This is the middle of a lighter's butane tank, between two brass end cups. The cups have bores of 16.15 mm, face each other with their mouths 47.9 mm apart, and are straight inside for 5.7 mm (lower) and 5.9 mm (upper). The joints must be gas-tight and take the full end force. The proof pressure is 1.5 MPa, and the lighter is kept between -10 and 65 °C. Valve fittings up to 11 mm across and a bowed wick, which reaches 6.3 mm from the axis, lie inside. As much room as possible should be left for fuel. The yearly need is 100,000.

A round tube carries pressure with the least wall, and a thin wall leaves the most fuel. I take drawn C260 brass tube, 16 mm outside with a 0.3 mm wall. At proof the hoop stress is 1.5 x 15.4 / (2 x 0.3) = 39 MPa, against a yield of about 250, so the wall could be thinner still for strength.

The tube slides into the cups and is soldered there. Its outside is the surface that the tube mill sizes well, so the gap of 0.075 mm all round is even and draws the solder in. With 5.5 mm of lap at each end the tube is 58.9 mm long. The end force of 302 N then puts only 1.1 MPa of shear on the solder.

No forming is needed: the tube is sawn, and both ends are faced square, which takes off the burr that would catch in the cups.

The model, in CadQuery:

```python
"""Tank."""

import cadquery as cq

BASE_H = 3.5
SPIGOT_H = 1
TANK_D = 16
TANK_T = 0.3
TANK_TOP = 71
LAP = 5.5
DOME_H = 9.5
LID_H = 7.5
WASHER_FITTED = 1.6
LID_Z = BASE_H + SPIGOT_H + WASHER_FITTED
DOME_Z = TANK_TOP - DOME_H
TANK_Z = LID_Z + LID_H - LAP
TANK_L = DOME_Z + LAP - TANK_Z

d = TANK_D
thickness = TANK_L
hole = TANK_D - 2 * TANK_T

result = cq.Workplane("XY").circle(d / 2).circle(hole / 2).extrude(thickness)
```
